When a pool cleaner's pump stops, a flap must shut the inlet in its dirt basket, and this piece is what the flap closes on and turns on. From the slot's centre on the basket floor's top face (x forward), the floor has a 29 x 155 mm hole, through which a channel of 28 x 154 rises 7.5 mm, and holes for four 2.9 mm screws from below at x ±10, y ±92. The flap is 164 mm wide and shuts at z 30; it opens 70° on a 3 mm pin at x 21, z 33, with lugs 3 mm thick at y ±68.5. A torsion spring of 0.5 mm wire sits on the pin outside the right lug, with one leg pointing down. Wet grit and chlorine surround it, and 20,000 are needed a year.

A chimney, 30 mm high with 2 mm walls, surrounds the channel and gives the flap a level rim. Dirt that has entered lies beside it, below the opening. Polypropylene suits the wet basket and moulds easily in these thin walls.

The foot is a 2 mm flange with four bosses for the screws. Two ears, 4 mm thick, stand at y ±84.5, just outside the flap, and hold the pin in holes 0.08 mm under its size, so it is pressed in and can't wander.

The spring's lower leg bears on the chimney's front face. Left free, it could slide along to the rounded corner and slip off. A rib, 1.7 mm thick at its foot and standing 8 mm out, leaves it a slot of about 1.9 mm beside the flap's lug, where draft has thinned the rib to about 1.2 mm. Two slides core the pin's holes; everything else draws straight up and down.

The model, in CadQuery:

```python
"""Flap seat. The chimney in the basket, whose rim the flap shuts."""

import math
import cadquery as cq


def tan(angle):
    return math.tan(math.radians(angle))


def paired(places):
    """Each place (x, y, ...) on the right and on the left."""
    return [(x, side * y, *rest) for x, y, *rest in places for side in SIDES]


SIDES = (-1, 1)  # right, left
RIB_DRAFT = 0.6
SMALL = 2.9  # screws for plastics
PILOT = {SMALL: 2.3}
BOSS = {SMALL: 6.4}
PIN_D = 3
INLET_LENGTH = 150
INLET_WIDTH = 24
SEAT_HEIGHT = 30
FLAP_PIVOT = (21, 33)
FLAP_LUG_Y = 68.5
SEAT_SCREWS = paired([(-10, 92), (10, 92)])


def oblong(length, width, r):
    return cq.Sketch().rect(length, width).vertices().fillet(r)


def rib(side_view, y, thick, height):
    """A side view (x, z) at y, thickest at level 0 and drafted away from it."""
    root, tip = thick / 2, thick / 2 - height * tan(RIB_DRAFT)
    wedge = (
        cq.Workplane("YZ")
        .polyline([(y - root, 0), (y + root, 0), (y + tip, height), (y - tip, height)])
        .close()
        .extrude(30)
    )
    return side_view.translate((0, y, 0)).intersect(wedge)


def pilot(screw, mouth, end):
    """A cored hole for a screw to cut its thread in, with a lead-in."""
    r = PILOT[screw] / 2 + 0.05
    return (
        cq.Workplane("XZ")
        .polyline([
            (0, mouth - 0.2),
            (r + 0.65, mouth - 0.2),
            (r, mouth + 0.5),
            (r - (end - mouth) * tan(RIB_DRAFT), end),
            (0, end),
        ])
        .close()
        .revolve(360, (0, 0, 0), (0, 1, 0))
    )


EAR_Y, EAR_THICK = INLET_LENGTH / 2 + 9.5, 4
SEAT_FACE = INLET_WIDTH / 2 + 4.5
KEEPER_Y, KEEPER_THICK, KEEPER_REACH, KEEPER_HEIGHT = FLAP_LUG_Y + 4, 1.7, 8, 28.5

# Base plate and chimney
seat = cq.Workplane("XY").moveTo(3.5, 0).rect(47, 196).extrude(2).edges("|Z").fillet(5)
chimney = (
    cq.Workplane("XY")
    .placeSketch(oblong(2 * SEAT_FACE, INLET_LENGTH + 9, 7.5))
    .extrude(SEAT_HEIGHT, taper=RIB_DRAFT)
)
seat = seat.union(chimney)

# Screw bosses
bosses = (
    cq.Workplane("XY", origin=(0, 0, 1))
    .pushPoints(SEAT_SCREWS)
    .circle(BOSS[SMALL] / 2 + 8 * tan(RIB_DRAFT))
    .extrude(8, taper=RIB_DRAFT)
)
seat = seat.union(bosses)

# Ears for the flap's pin
ear_top = FLAP_PIVOT[1] + 4.5
ear = (
    cq.Workplane("XZ")
    .polyline([(4, 1), (26.5, 1), (25.5, ear_top), (10, ear_top)])
    .close()
    .extrude(EAR_THICK, both=True)
    .edges("|Y")
    .edges(">Z")
    .fillet(4)
)
for side in SIDES:
    seat = seat.union(rib(ear, side * EAR_Y, EAR_THICK, ear_top + 1))

# A rib keeps the spring's leg on the chimney's flat face, and its coil beside the flap's lug
keeper = (
    cq.Workplane("XY", origin=(SEAT_FACE + (KEEPER_REACH - 1.5) / 2, -KEEPER_Y, 1))
    .rect(KEEPER_REACH + 1.5, KEEPER_THICK)
    .extrude(KEEPER_HEIGHT - 1, taper=RIB_DRAFT)
)
seat = seat.union(keeper)

# Inlet
inlet = (
    cq.Workplane("XY")
    .placeSketch(oblong(INLET_WIDTH + 5, INLET_LENGTH + 5, 5.5))
    .extrude(SEAT_HEIGHT, taper=RIB_DRAFT)
)
seat = seat.cut(inlet)

# Pin and screw holes
pin = cq.Workplane("XZ").moveTo(*FLAP_PIVOT).circle((PIN_D - 0.08) / 2).extrude(100, both=True)
seat = seat.cut(pin)
for x, y in SEAT_SCREWS:
    seat = seat.cut(pilot(SMALL, 0, 9.5).translate((x, y, 0)))

result = seat
```
